Visitors look straight at the neck of an animatronic figure, where a metal fork carries the head. Two of this part, one from each side, hide the fork. Four are needed a year.

Datum: where the nod axis crosses the vertical turning axis.

- Fork: outer faces 64 mm apart; its base is 60 mm below the datum. Each face has an M4 thread 32 mm below the datum.
- Inside: screw heads on the fork reach 47.2 mm from the turning axis, level with the datum.
- Outside: a cloth collar stands still while the neck turns 60 degrees each way. From 53 to 78 mm below the datum it leaves a radius of 53 mm.
- Below: the trunk begins 78 mm under the datum.
- The covers go on after the head's frame but before its face and skull, and come off for service in the reverse order.
- No load but handling.

The gap between screw heads and collar fixes the wall. An inside radius of 47.5 mm just clears the heads, by 0.3 mm. An outside radius of 50 mm leaves 3 mm to the collar. The 2.5 mm between them is a sound wall for printed PA12, and four covers a year don't justify a mould. Black paint hides the print's grain.

The shape is half a tube, so it stays clear of the collar as the neck turns. Its one screw lies on the middle line: the same piece, turned half round, fits the other side.

A 13 mm post reaches in from the wall to rest on the fork's face. The screw's head sits in a well with a 4 mm floor.

The cover runs from 67 mm below the datum, just past the fork's base, to 16 mm above it, and draws in by 2.5 mm over the top 10 mm. Each half stops 0.3 mm short of the middle.

The model, in FreeCAD:

```python
"""Neck cover."""

import FreeCAD as App
import Part
from FreeCAD import Vector

SHOULDER_Z = 1320
NOD_Z = 1490
WALL = 2.5  # printed PA12
SEAM = 0.3
NECK_HEIGHT = 36
COLLAR_T = 8
RUN_GAP = 2
PLATE_T = 8
SHOULDER_TOP = 56
FORK_T, FORK_GAP, NECK_COVER_R, NECK_COVER_SCREW = 4, 56, 50, -32
X = Vector(1, 0, 0)


def spin(profile):
    """Revolves an outline of (diameter, z) about z, through the +x half."""
    points = [Vector(0, d / 2, z) for d, z in profile]
    face = Part.Face(Part.makePolygon(points + points[:1]))
    return face.revolve(Vector(0, 0, 0), Vector(0, 0, -1), 180)


NECK_Z = SHOULDER_Z + SHOULDER_TOP + PLATE_T
FORK_H = NOD_Z - NECK_Z - (NECK_HEIGHT + RUN_GAP + COLLAR_T)
FORK_HALF = FORK_GAP / 2 + FORK_T
POST_D = 13
WELL_D = 8.6
WELL_FLOOR = 4
FAR = 400


def wells(places):
    """Screw holes at (point, direction), counterbored from outside."""
    tools = []
    for at, way in places:
        tools.append(Part.makeCylinder(WELL_D / 2, FAR / 2, at + way * WELL_FLOOR, way))
        tools.append(Part.makeCylinder(4.5 / 2, WELL_FLOOR + 2, at - way, way))
    return tools


outside, inside, foot = 2 * NECK_COVER_R, 2 * (NECK_COVER_R - WALL), -FORK_H - 7
screw = Vector(FORK_HALF, 0, NECK_COVER_SCREW)

cover = spin([(inside, foot), (outside, foot), (outside, 6), (outside - 5, 16), (inside - 5, 16), (inside, 6)])
post = Part.makeCylinder(POST_D / 2, NECK_COVER_R - FORK_HALF - 1, screw, X)
cover = cover.fuse(post).removeSplitter()
cover = cover.cut(Part.makeBox(1 + SEAM, outside + 2, 16 - foot + 2, Vector(-1, -NECK_COVER_R - 1, foot - 1)))
for tool in wells([(screw, X)]):
    cover = cover.cut(tool)

result = cover.removeSplitter()
Part.show(result)
```
